Stones and mud must be kept off a hydraulic motor and its hoses, which sit inside a steel guard on a tracked machine; a fitter has to open it with one spanner. From the motor's axis, the guard's outside has a radius of 162 mm at the back, and two straight legs that close in by 6.6° each toward a bulkhead 235 mm ahead. The bulkhead stands 3 mm proud of the guard's edge. Three lugs, level with that edge, are tapped M10: two 194.5 mm ahead, 115.5 mm above and below the axis, and one 129 mm behind and 44 mm below. The lugs are welded in and may shift by a millimetre. Both sides of the machine need one, 300 a year in all.

Only a lid is needed, with no load beyond stones, so a flat plate of 3 mm S355 will do. At that thickness it also lies flush with the proud bulkhead, and nothing catches on a step.

Laser cutting follows the guard's outline exactly: a round back of 162 mm radius, then two straight sides that narrow to 272 mm. The front edge stops 234 mm from the axis. That leaves 1 mm to the bulkhead, so the cover drops in without scraping paint.

The three holes are 12 mm for M10 bolts. Their 2 mm of play takes up the shift of the welded lugs. Because the part is flat, with no bends or countersinks, the same piece serves the right and the left side.

The part in OpenSCAD (millimetres):

```openscad
// Motor cover.

$fn = 360;

BEAM_START = 250;
COVER_T = 3;
BULKHEAD_T = 15;
BULKHEAD_AT = BEAM_START - BULKHEAD_T;
GUARD_R = 162;
GUARD_T = 3;
GUARD_END_HALF = 136;
GUARD_LEAN = asin(GUARD_R / norm([BULKHEAD_AT, GUARD_END_HALF])) - atan2(GUARD_END_HALF, BULKHEAD_AT);
LUG_W = 30;
LUG_REACH = 22;
LUG_LEG_AT = 180;
LUG_ANGLE = 199;
COVER_HOLE = 12;
eps = 0.01;

function polar(radius, degrees) = radius * [cos(degrees), sin(degrees)];

// Round about the motor's axis, and narrowing toward the bulkhead.
module d_outline(radius, end) {
    half = (radius - end * sin(GUARD_LEAN)) / cos(GUARD_LEAN);
    start = 90 - GUARD_LEAN;
    sweep = 180 + 2 * GUARD_LEAN;
    polygon([
        for (i = [0:$fn]) polar(radius, start + sweep * i / $fn),
        [end, -half],
        [end, half]
    ]);
}

GUARD_INSIDE = GUARD_R - GUARD_T;

module at_lugs() {
    for (up = [1, -1])
        rotate(up * (90 - GUARD_LEAN))
            translate([GUARD_INSIDE - LUG_REACH, -up * LUG_LEG_AT, 0])
                children();
    rotate(LUG_ANGLE)
        translate([sqrt(pow(GUARD_INSIDE, 2) - pow(LUG_W, 2) / 4) - LUG_REACH, 0, 0])
            children();
}

module cover() {
    difference() {
        linear_extrude(COVER_T)
            d_outline(GUARD_R, BULKHEAD_AT - 1);
        at_lugs()
            translate([0, 0, -eps])
                cylinder(h = COVER_T + 2 * eps, d = COVER_HOLE);
    }
}

cover();
```
